Below the blades of a turbomolecular pump, a smooth rotor skirt drags gas down to the outlet. This is the fixed part round it; 300 a year. Heights are from its seat on the base.
- Base: register bore Ø189.6 above the seat, six M3 threads on Ø178. Below the seat, a Ø171 bore with its floor at -104, widened from -56 to -103 into a Ø190 gallery that leads to the outlet.
- Skirt: Ø160, from +20.5 to -101, 24,000 rpm, clockwise from above. Its radius grows 0.11 mm by speed and 0.16 mm by heat; play and run-out take 0.08 mm.
- Lowest rotor blades: Ø180.6, from +24.5 to +28.5.
- It carries a stack of stator discs: the first rim, Ø182 to Ø186.2, lies at +29.5. The ring above has a Ø186.6 skirt reaching 1.5 mm below that rim's underside.
- Gas enters thin at the top and leaves at the foot, at up to 40 mbar.

Growth and play add up to 0.35 mm, and a bore of Ø160.7 would leave just that and nothing over: the hot skirt could touch it at full speed. So the bore is Ø161. That leaves 0.15 mm of running clearance; I go no larger, since leakage rises steeply with the gap. I use 6061 aluminium, turned, with the spirals cut on a five-axis mill.

Twelve right-hand channels follow the skirt's motion downward with a lead of 144 mm, about 16° from level. Each is 6 mm wide and 0.8 mm deep, with 6 mm of land between. Near the top they widen to 8 mm and deepen by 0.3 mm per millimetre of height, because thin gas needs a large mouth. Both ends are open, so the cutter runs out freely.

The sleeve ends at -100 mm, 4 mm above the floor, where the gas turns outward. Its wall is 4.5 mm.

The collar fits the register with 0.01 mm of play a side. Above +20.5 mm it opens to Ø182 to clear the blades, and its top forms a Ø186.54 nose that centres the ring above. The M3 heads are sunk below the ledge.

The model, in build123d:

```python
"""Drag stator. Right-hand spiral channels, down which the skirt drags the gas."""

from itertools import accumulate
from build123d import *

FIT = 0.03
REGISTER = 0.01
EDGE = 0.5
LEG_H = 65
ROOM_FLOOR = 57
DRAG_SEAT = 161
ROTOR_TOP = 84
SKIRT_R = 80
ROWS = [(33, 8), (6, 8), *[(4, 6.5)] * 3, (4, 4)]  # height of each row of rotor blades, and gap to the next
*ROW_TOPS, SKIRT_TOP = accumulate((-height - gap for height, gap in ROWS), initial=ROTOR_TOP)
BLADE_GAP = 1
SPACER_IN, SPACER_STEP, SPACER_R, NEST = 91, 93.3, 94.8, 1.5
DRAG_IN, DRAG_R, DRAG_END, DRAG_LEDGE = SKIRT_R + 0.5, 85, -100, 20.5  # speed, heat and play take up 0.35 of the gap
STARTS, LEAD, CHANNEL_W, CHANNEL_DEPTH, CHANNEL_START = 12, 144, 6, 0.8, DRAG_END - 12
ENTRY_W, ENTRY_FROM, ENTRY_SLOPE = 8, 0.5, 0.3  # the channels are wider and deeper where the gas is thin
ENTRY_START = CHANNEL_START - (ENTRY_W - CHANNEL_W) / 2
UPPER_W = 12  # width of the upper bearing
UPPER_SEAT = 98
UPPER_AT = -25
DRAG_BOLTS = 3, 6, 89, 15  # size, count, radius and start
CLEAR = {3: 3.4, 4: 4.5, 5: 5.5, 6: 6.6, 8: 9}
HEAD_SINK_D = 6.5
HEAD_SINK = 6.5
DRAG_Z = LEG_H + DRAG_SEAT
HOUSING_Z = LEG_H + ROOM_FLOOR
UPPER_Z = HOUSING_Z + UPPER_SEAT
ROTOR_Z = UPPER_Z + UPPER_W - UPPER_AT
STAGE_Z = [ROTOR_Z + z + BLADE_GAP for z in ROW_TOPS[1:]]  # undersides of the stators' rims
DRAG_TOP = STAGE_Z[-1] - DRAG_Z  # the drag stator's collar carries the lowest rim, and so the whole stack


def turned(*corners, arc=360):
    """Revolves a section about z. A corner is (r, z), or (r, z, chamfer or fillet, size)."""
    with BuildSketch(Plane.XZ) as section:
        Polygon(*[corner[:2] for corner in corners], align=None)
        for r, z, ease, size in (corner for corner in corners if len(corner) == 4):
            ease(section.vertices().sort_by_distance((r, z, 0))[0], size)
    revolve(section.sketch, Axis.Z, arc)


def circle_of(bolts):
    size, count, radius, start = bolts
    return PolarLocations(radius, count, start).local_locations


def sink(face, radius, depth, places=(Location(),)):
    """Round holes into a face."""
    with BuildSketch(face) as holes, Locations(*places):
        Circle(radius)
    extrude(holes.sketch, -depth, mode=Mode.SUBTRACT)


def clear(face, bolts, depth):
    sink(face, CLEAR[bolts[0]] / 2, depth, circle_of(bolts))


def top(z):
    return Plane.XY.offset(z)


def make_drag_sleeve():
    with BuildPart() as sleeve:
        turned((DRAG_IN, DRAG_END), (DRAG_R, DRAG_END, chamfer, EDGE), (DRAG_R, 0), (SPACER_R - REGISTER, 0, chamfer, EDGE),
               (SPACER_R - REGISTER, DRAG_TOP - NEST - EDGE), (SPACER_STEP - FIT, DRAG_TOP - NEST - EDGE),
               (SPACER_STEP - FIT, DRAG_TOP), (SPACER_IN, DRAG_TOP), (SPACER_IN, DRAG_LEDGE), (DRAG_IN, DRAG_LEDGE))
    return sleeve.part


def entry_root(z):
    """Radius of a channel's floor where its lower flank is at z."""
    return DRAG_IN + ENTRY_SLOPE * (z - ENTRY_FROM)


with BuildPart() as channel:
    with BuildLine():
        Helix(LEAD, LEAD, DRAG_IN, center=(0, 0, CHANNEL_START))
    with BuildSketch(Plane.XZ), Locations((DRAG_IN - 1, CHANNEL_START)):
        Rectangle(CHANNEL_DEPTH + 1, CHANNEL_W, align=Align.MIN)
    sweep(is_frenet=True)
with BuildPart() as entry:
    for z in range(-2, 23, 3):
        with BuildSketch(Plane.XZ.rotated((0, 0, 360 * (z - ENTRY_START) / LEAD))), Locations((DRAG_IN - 2, z)):
            Rectangle(entry_root(z) - DRAG_IN + 2, ENTRY_W, align=Align.MIN)
    loft()
with BuildPart() as stator:
    add(make_drag_sleeve())
    with PolarLocations(0, STARTS):
        add(entry.part, mode=Mode.SUBTRACT)
        add(channel.part, mode=Mode.SUBTRACT)
    clear(top(DRAG_LEDGE), DRAG_BOLTS, DRAG_LEDGE)
    sink(top(DRAG_TOP), HEAD_SINK_D / 2, DRAG_TOP - DRAG_LEDGE + HEAD_SINK, circle_of(DRAG_BOLTS))

result = stator.part
```
